We need a driven pulley for a vacuum cleaner's floor roller, to turn at about 1,400 rpm from a 6,000 rpm motor. The motor has a 12-tooth pulley for a 2GT belt, 2 mm pitch and 4 mm wide, on centres fixed at 51.4 mm, and its flange guards the belt's outer edge. Along the roller's steel shaft, from a shoulder, the pulley is pressed on a 3.6 mm knurl; the belt runs from 2.8 to 6.8 mm and a bearing follows at 7.8 mm. Just behind the shoulder sits another bearing, of which only the 5.6 mm inner ring turns. A jam gives 0.25 N·m, hair and dust get in, and we build 200,000 a year.

6,000 / 1,400 x 12 gives 51.4 teeth. I take 52, which turn the roller at 1,385 rpm and, with 12 teeth on 51.4 mm centres, suit a stock 170 mm belt.

Acetal wears well against a belt and moulds cleanly. The teeth are 5 mm wide, 0.5 more than the belt on each side. One flange, 34.8 mm across, guards the belt's inner edge; with none on the other side, all the teeth lie in one mould half and no slide is needed.

The body is hollowed to a 2 mm web between hub and rim, to avoid a thick lump that would sink. The bore is 3.52 mm, so the knurl bites. A 5.6 mm collar holds the flange off the neighbouring bearing and faces only its inner ring. At a jam the belt pulls 0.25 / 0.0166 = 15 N.

The model, in FreeCAD:

```python
"""Roller pulley. The shaft's shoulder is at z = -2.3, where the collar ends; z runs along the shaft away from it."""

from math import hypot, pi

import FreeCAD as App
import Part
from FreeCAD import Vector

DOG_KNURL = 3.6
BIG_TEETH = 52


def tip_radius(teeth):
    """2GT pulley: 2 mm pitch, pitch line 0.25 outside the tips."""
    return teeth / pi - 0.25


def toothed_rim(teeth):
    """Five wide, on a flange below z = 0. The flared groove takes a 2GT tooth, 0.75 high and 1.2 wide."""
    tip = tip_radius(teeth)
    start = Vector(-0.3, -0.59, 0)
    end = Vector(-0.3, 0.59, 0)
    root = Part.Arc(start, Vector(-0.8, 0, 0), end).toShape()
    flanks = Part.makePolygon([end, Vector(0.3, 0.69, 0), Vector(0.3, -0.69, 0), start])
    groove = Part.Face(Part.Wire([root] + flanks.Edges)).extrude(Vector(0, 0, 5))
    groove.translate(Vector(tip, 0, 0))
    grooves = [
        groove.rotated(Vector(0, 0, 0), Vector(0, 0, 1), i * 360 / teeth)
        for i in range(teeth)
    ]
    rim = Part.makeCylinder(tip, 5).cut(grooves)
    tip_edges = [
        e
        for e in rim.Edges
        if e.BoundBox.ZLength > 4
        and hypot(e.CenterOfMass.x, e.CenterOfMass.y) > tip - 0.01
    ]
    rim = rim.makeFillet(0.15, tip_edges)
    flange = Part.makeCylinder(tip + 1.1, 1, Vector(0, 0, -1))
    return rim.fuse(flange)


profile = Part.makePolygon(
    [
        Vector(4, 0, 5),
        Vector(4.1, 0, 1),
        Vector(13.6, 0, 1),
        Vector(13.7, 0, 5),
        Vector(4, 0, 5),
    ]
)
recess = Part.Face(profile).revolve(Vector(0, 0, 0), Vector(0, 0, 1), 360)
boss = Part.makeCylinder(5.6 / 2, 1.3, Vector(0, 0, -2.3))
bore = Part.makeCylinder((DOG_KNURL - 0.08) / 2, 8, Vector(0, 0, -3))

result = toothed_rim(BIG_TEETH).cut(recess).fuse(boss).cut(bore)
Part.show(result)
```
